Behind each arm roller of a lathe steady rest, a gap between roller and fork root faces the turning shaft. Chips thrown into it would pack behind the roller. This small guard closes it.

- Datum: the roller's axis. The roller is 180 mm in diameter.
- A flat seat faces the shaft, 53 mm from the axis toward it. It reaches from 140 to 102 mm behind the axis. From there forward the fork is open.
- Cheeks 125 mm apart stand on both sides of the seat and the opening.
- The guard should come within about 1 mm of the roller without touching it.
- The largest shaft comes within 20 mm of the seat's plane.
- The side toward the shaft must give long chips nothing to catch on.
- Coolant wets it constantly. It carries no other load.
- Make 20 a year.

The length follows from the roller. The plate starts at the back of the seat, 140 mm behind the axis, and is 66 mm long, so its front edge stands 74 mm behind the axis. The nearest corner is then √(74² + 53²) = 91 mm from the axis, 1 mm clear of the roller.

It rests on 38 mm of seat and projects 28 mm over the opening. For so short an overhang, 5 mm of S235 is stiff, and it takes up only a quarter of the 20 mm in front of the shaft. The width of 124.4 mm leaves 0.3 mm at each cheek, enough to drop in and too little for most chips.

Two M6 screws hold it, 14 mm from the rear edge, where there is steel behind them. Their holes are countersunk, so the side facing the shaft stays smooth. The plate is laser-cut, tumbled to take off the burr, and blackened.

CAD program (build123d, mm):

```python
"""Inner plate.

The origin is on the seat, at the middle of the plate's rear edge: X forward, Z toward the shaft. The roller's axis lies at X = 140, Z = -53.
"""

from build123d import *

Z = Vector(0, 0, 1)
SIDES = (1, -1)
HANG = (Align.CENTER, Align.CENTER, Align.MAX)
FORK = 125
PLATE_T = 5
INNER_PLATE_L = 66


def holes(at, along, d, depth, **more):
    """A row of like holes."""
    return dict(holes=[Vector(p) for p in at], along=along.normalized(), d=d, depth=depth, **more)


def pairs(points, z):
    return [(x, s * y, z) for x, y, *_ in points for s in SIDES]


def mouths(row, down=0):
    return [Plane(p + row["along"] * down, z_dir=-row["along"]).location for p in row["holes"]]


def drill(*rows):
    tools = []
    for row in rows:
        steps = [(row["d"], row["depth"]), (row.get("tap"), row.get("tap_depth")), row.get("counterbore", (None, None))]
        with Locations(*mouths(row, -1)):
            tools += [Cylinder(d / 2, depth + 1, align=HANG, mode=Mode.PRIVATE) for d, depth in steps if d]
        if "countersink" in row:
            with Locations(*mouths(row)):
                tools.append(Cone(0, row["countersink"] / 2, row["countersink"] / 2, align=HANG, mode=Mode.PRIVATE))
    add(tools, mode=Mode.SUBTRACT)


INNER_PLATE_HOLES = holes(pairs([(14, 25)], PLATE_T), -Z, 6.6, PLATE_T, countersink=13.5)

with BuildPart() as plate:
    Box(INNER_PLATE_L, FORK - 0.6, PLATE_T, align=(Align.MIN, Align.CENTER, Align.MIN))
    drill(INNER_PLATE_HOLES)

result = plate.part
```
